This bracket joins a tow-bar rod to a fork on the car.

**Rod side, the datum:** a round nut, 38 mm across and 28 mm thick, with a 2 mm washer on each face. A shoulder bolt, 12 mm in diameter with a 50 mm shoulder, goes through all of it. The rod, 25.4 mm thick, leaves the nut at right angles to the bolt. The bracket must swing at least 90° either way from straight.

**Car side:** a fork 52 mm wide inside, with a 15.9 mm pin square to the bolt. The pin runs in a steel sleeve, 23 mm outside and 44 mm long, that is welded into the bracket.

The force is 8.9 kN along the bracket, pushing or pulling, with 3.6 kN sideways. Stones, salt and rough handling. We need 6,000 a year.

A strap bent into a U straddles the nut with its legs and holds the sleeve in its nose, with no joint across the pull. It is S355MC, cut, bent and powder-coated; the bolt holes are drilled in line after bending.

The strap is 50.8 mm wide, which enters the 52 mm fork. The legs stand 33 mm apart, room for nut and washers with 1 mm to spare, and measure 49 mm outside, just inside the bolt's 50 mm shoulder.

The thickness comes from the nose. Taken as a plain beam over the 53 mm between the legs, 8.9 kN gives 8,900 × 53 / 4 / 542 = 218 MPa in 8 mm, a factor of 1.6 in a straight pull. The sideways force, along the pin, acts at the bolt, 67 mm from the nose's middle line, so it also twists each half of the nose with 1,800 × 67 = 120,600 N mm. That is 120,600 / (0.3 × 50.8 × 8²) = 124 MPa of shear, and √(218² + 3 × 124²) = 306 MPa in all, a factor of 1.16 against yield. The nose holds, but with little to spare. The inside bend radius is 12 mm, 1.5 times the thickness, so that the steel doesn't crack. This rests on S355MC, the cold-forming grade; ordinary structural S355 wants 16 mm or more at this thickness.

The sleeve's middle lies 51.5 mm from the bolt. Its corner then meets the rod only at about 135° of swing. The legs' ends are rounded about the bolt.

CAD program (OpenSCAD, mm):

```openscad
// Coupling.

$fn = 96;

NUT_T = 28;
SHOULDER_BOLT = 12;
SLIP_WASHER = 2;
STRAP_W = 50.8;
STRAP_T = 8;
STRAP_R = 12;
KINK_X = -24;
NOSE_X = -67;
FLARE = 8;
LEG_Z = NUT_T / 2 + SLIP_WASHER + 0.5 + STRAP_T / 2;

// Bends of the strap's middle line
BEND_R = STRAP_R + STRAP_T / 2;
KINK_CX = KINK_X + BEND_R * tan(FLARE / 2);
KINK_CZ = LEG_Z + BEND_R;
NOSE_CX = NOSE_X + BEND_R;
NOSE_CZ = LEG_Z + (KINK_X - NOSE_CX) * tan(FLARE) - BEND_R / cos(FLARE);

// Points of an arc about c, from angle a0 to a1
function arc(c, r, a0, a1) =
    let (n = ceil($fn * abs(a1 - a0) / 360))
    [for (i = [0:n]) let (a = a0 + (a1 - a0) * i / n) c + r * [cos(a), sin(a)]];

// Area bounded by the strap's middle line, moved outward by offset.
// The open end lies clear of the plan, further out for the inner block.
module block(offset) {
    kink_r = BEND_R - offset;
    nose_r = BEND_R + offset;
    leg_z = LEG_Z + offset;
    upper = concat(
        [[STRAP_W - offset, leg_z]],
        arc([KINK_CX, KINK_CZ], kink_r, -90, -90 - FLARE),
        arc([NOSE_CX, NOSE_CZ], nose_r, 90 - FLARE, 180)
    );
    lower = [for (i = [len(upper) - 1:-1:0]) [upper[i][0], -upper[i][1]]];
    polygon(concat(upper, lower));
}

// Plan view of the strap: round at the bolt, square at the nose
module plan() {
    difference() {
        union() {
            circle(d = STRAP_W);
            translate([2 * NOSE_X, -STRAP_W / 2])
                square([-2 * NOSE_X, STRAP_W]);
        }
        circle(d = SHOULDER_BOLT + 0.2);
    }
}

intersection() {
    rotate([90, 0, 0])
        linear_extrude(height = 2 * STRAP_W, center = true)
            difference() {
                block(STRAP_T / 2);
                block(-STRAP_T / 2);
            }
    linear_extrude(height = 2 * STRAP_W, center = true)
        plan();
}
```
